Everything below the robot's turning shaft hangs on this clamp. It must come off for service and go back at the same angle.

Datum: the shaft's axis at its lower end; x right, y rearwards, z up. The shaft ends in a journal of 11.98 mm, 18 mm long, under a 14 mm shoulder. A notch in its rear has a flat 5.2 mm from the axis, 7 mm long, centred at z = 9. The head's side plate bolts to a face at x = -42 with two M4 screws at y = ±6, z = 9.

The shaft turns with up to 1.2 N m, and the load, with the head's own weight, is 60 N hanging under the axis. When the iron yields, a 7 mm screw head at x = -31 rises to z = 1.8, near y = -8, at the iron's steepest setting. Make 300 a year.

The angle must repeat, so friction alone won't do. An M4 set screw from the rear stands on the notch's flat: it clocks the clamp and keeps it from falling if the pinch screw loosens. A 1.5 mm slit from the 12 mm bore to the right end lets one M4 pinch screw take up the play.

I mill it from 6061 as a block of 58 x 24 x 18 mm. The height matches the journal, so the top seats on the shoulder and sets the head's level. The load hangs about 42 mm from the side face and makes 2.5 N m. With the screws at mid-height, 9 mm from the edge, they share some 280 N, light for threads 11.5 mm deep.

Under the arm a groove 9 mm wide and 3 mm deep runs from front to rear at x = -31. It leaves 1.2 mm above the rising screw head; without it the iron would strike the clamp before its full stroke.

CAD program (build123d, mm):

```python
"""Head clamp. Origin on the shaft's axis at the iron's tip: the brief's datum, the shaft's lower end, is at z = 168 here."""

import math
from build123d import *

X, Y, Z = Vector(1, 0, 0), Vector(0, 1, 0), Vector(0, 0, 1)
ADD, CUT = Mode.ADD, Mode.SUBTRACT


def both(half, middle=0):
    return middle - half, middle + half


def grid(xs, ys, zs):
    """Every point that the given x, y and z values make."""
    xs, ys, zs = ([v] if isinstance(v, (int, float)) else v for v in (xs, ys, zs))
    return [(x, y, z) for x in xs for y in ys for z in zs]


def frame(origin, z_dir=Z, x_dir=None):
    return Plane(origin, x_dir=x_dir, z_dir=z_dir).location


PITCH = {2: 0.4, 3: 0.5, 4: 0.7, 5: 0.8, 6: 1, 8: 1.25}  # ISO 261 coarse
CLEAR = {2: 2.4, 3: 3.4, 4: 4.5, 5: 5.5, 6: 6.6, 8: 9}  # ISO 273 medium
HOUSING_LOW = 562
SHAFT_LOW = -117
JOURNAL_D = 12
TIP_Z = 277
HEAD_HALF = 42
HEAD_LOW = HOUSING_LOW + SHAFT_LOW - TIP_Z
HEAD_H = 18
ARC_SCREWS, PINCH = grid(-HEAD_HALF, both(6), HEAD_LOW + HEAD_H / 2), (11, 12, HEAD_LOW + HEAD_H / 2)
GUIDE_X = both(31)
POST_RELIEF = both(4.5, GUIDE_X[0]), both(PINCH[1]), (HEAD_LOW, HEAD_LOW + 3)  # under the clamp, for the left post's head at the steepest tilt


def shape(*corners, r=0):
    """A sketch through corners (u, v) or (u, v, radius); r rounds all the others."""
    radii = {c[:2]: c[2] if len(c) > 2 else r for c in corners}
    with BuildSketch(mode=Mode.PRIVATE) as sketch:
        Polygon(*radii, align=None)
        for radius in sorted(set(radii.values()) - {0}):
            spots = [c for c in radii if radii[c] == radius]
            fillet([v for v in sketch.vertices() if any(math.dist((v.X, v.Y), c) < 1e-4 for c in spots)], radius)
    return sketch.sketch


def panel(us, vs, r=0):
    return shape((us[0], vs[0]), (us[1], vs[0]), (us[1], vs[1]), (us[0], vs[1]), r=r)


def prism(axis, sketch, ends, mode=ADD):
    """Extrudes a sketch between two places on an axis; its u, v are y, z for x, x, z for y and x, y for z."""
    plane, way = {"x": (Plane.YZ, X), "y": (Plane.XZ, Y), "z": (Plane.XY, Z)}[axis]
    extrude(Pos(way * min(ends)) * plane.location * sketch, amount=abs(ends[1] - ends[0]), dir=way, mode=mode)


def block(xs, ys, zs, mode=ADD):
    with Locations((min(xs), min(ys), min(zs))):
        Box(*(abs(b - a) for a, b in (xs, ys, zs)), align=Align.MIN, mode=mode)


def boss(points, out, d, height, mode=ADD):
    with Locations(*[frame(p, out) for p in points]):
        Cylinder(d / 2, height, align=(Align.CENTER, Align.CENTER, Align.MIN), mode=mode)


def drill(points, out, d, depth):
    """Holes from points on a face that looks along out."""
    boss(points, -out, d, depth, CUT)


def tap(points, out, m, depth, blind=True):
    drill(points, out, m, depth)
    if blind:
        drill(points, out, round(m - PITCH[m], 1), depth + 2 * PITCH[m])


def lead_in(points, out, d, size=0.5):
    with Locations(*[frame(p, out) for p in points]):
        Cone(d / 2, d / 2 + size, size, align=(Align.CENTER, Align.CENTER, Align.MAX), mode=CUT)


faces = (HEAD_LOW, HEAD_LOW + HEAD_H)
with BuildPart() as clamp:
    prism("z", panel((-HEAD_HALF, 16), both(PINCH[1]), 1), faces)
    drill([(0, 0, faces[1])], Z, JOURNAL_D, HEAD_H)
    lead_in([(0, 0, faces[1])], Z, JOURNAL_D, 0.3)
    tap([(0, *PINCH[1:])], Y, 4, PINCH[1], False)
    block((0, 16), both(0.75), faces, CUT)
    drill([PINCH], Y, CLEAR[4], PINCH[1])
    tap([(PINCH[0], -PINCH[1], PINCH[2])], -Y, 4, PINCH[1], False)
    tap(ARC_SCREWS, -X, 4, 11.5)
    block(*POST_RELIEF, CUT)

result = clamp.part
```
